- Function: clamps the roots of a racing quadcopter's rear arms from above, carries its circuit boards, and takes away the speed controller's heat, about 3 W on average.
- Datum: centre of the rotors, x forward, y left, mm.
- Six posts stand on it, each with an M3 screw from below: (19.5, ±23.5), (-10.5, ±23.5), (-39, ±15).
- Boards hang on four M3 screws at (19.75, ±15.25) and (-10.75, ±15.25), heads underneath.
- A heat sink, 23 x 29.5 mm, sits at (4.5, 0) with M2 screws from below at y = ±10.
- A capacitor, 8 mm in diameter and 16 mm long, lies across the craft at x = -32 and must be tied down.
- Arm screws with 5.6 mm heads, at (-39, ±22.5) and (-18.5, ±22), must stay reachable from above.
- A battery socket stands behind x = -44.5.
- Yearly need: 300.

Heat and clamping both ask for metal, so this is 1.5 mm 7075-T6, routed and black anodised. It passes the heat on into the arms and posts that it touches.

Under the heat sink the plate has no window, only the two 2.2 mm screw holes. A cut-out there would save a few grams just where the heat has to spread.

The sides run at y = ±18.7. The nearest arm-screw head begins at 22 - 2.8 = 19.2 mm, so an arm can be unscrewed with this plate in place. Lobes reach out to the four posts at y = ±23.5. The rear edge at x = -43 stays 1.5 mm clear of the battery socket.

Two 4 mm holes, 8 mm apart, let a cable tie pass round the capacitor. All M3 holes are 3.2 mm.

CAD program (CadQuery, mm):

```python
"""Mid plate. Clamps the rear arms, carries the stack, and spreads the speed controller's heat into the frame."""

import cadquery as cq

SIDES = (1, -1)  # left, right
M2_CLEAR, M3_CLEAR = 2.2, 3.2
PLATE_T = 1.5
STACK_X, STACK_PITCH = 4.5, 30.5  # the standard 30.5 mm board stack
REAR_POST = (-39, 15)
MID_POSTS = [(STACK_X + 15, 23.5), (STACK_X - 15, 23.5)]
STACK_HOLES = [(STACK_X + i * STACK_PITCH / 2, j * STACK_PITCH / 2) for i in SIDES for j in SIDES]
MID_FRONT, MID_SIDE, MID_REAR = 23, 18.7, -43
EAR = 3.2
SINK_SCREW_PITCH = 20
SINK_SCREWS = [(STACK_X, side * SINK_SCREW_PITCH / 2) for side in SIDES]
CAPACITOR_X = -32
CAPACITOR_D = 8
TIE_T = 1
TIE_HOLES = [(CAPACITOR_X + i * (CAPACITOR_D + TIE_T - 1) / 2, 0) for i in SIDES]


def both(points):
    """The left half and its mirror image, in order round the outline."""
    return [*points, *[(x, -y, *rest) for x, y, *rest in reversed(points)]]


def ear(post, front, rear):
    """The corners of a lobe round a post, between edges at y = front and y = rear."""
    x, y = post
    return [(x + EAR + 0.8, front, 1.2), (x + EAR, y + EAR, 2.8), (x - EAR, y + EAR, 2.8), (x - EAR - 0.8, rear, 1.2)]


nose = [(MID_FRONT, MID_POSTS[0][1] + EAR, 2.8), *ear(MID_POSTS[0], 0, MID_SIDE)[2:]]
tail = [(MID_REAR, MID_SIDE, 3)]
corners = both(nose + ear(MID_POSTS[1], MID_SIDE, MID_SIDE) + tail)

plate = cq.Workplane("XY").polyline([(x, y) for x, y, r in corners]).close().extrude(PLATE_T)
for x, y, r in corners:
    plate = plate.edges(cq.selectors.NearestToPointSelector((x, y, PLATE_T / 2))).fillet(r)

result = (
    plate
    .faces(">Z").workplane(origin=(0, 0, 0))
    .pushPoints(SINK_SCREWS).hole(M2_CLEAR)  # for the heat sink
    .faces(">Z").workplane(origin=(0, 0, 0))
    .pushPoints(both([*MID_POSTS, REAR_POST]) + STACK_HOLES).hole(M3_CLEAR)
    .faces(">Z").workplane(origin=(0, 0, 0))
    .pushPoints(TIE_HOLES).hole(4)  # for the capacitor's tie
)
```
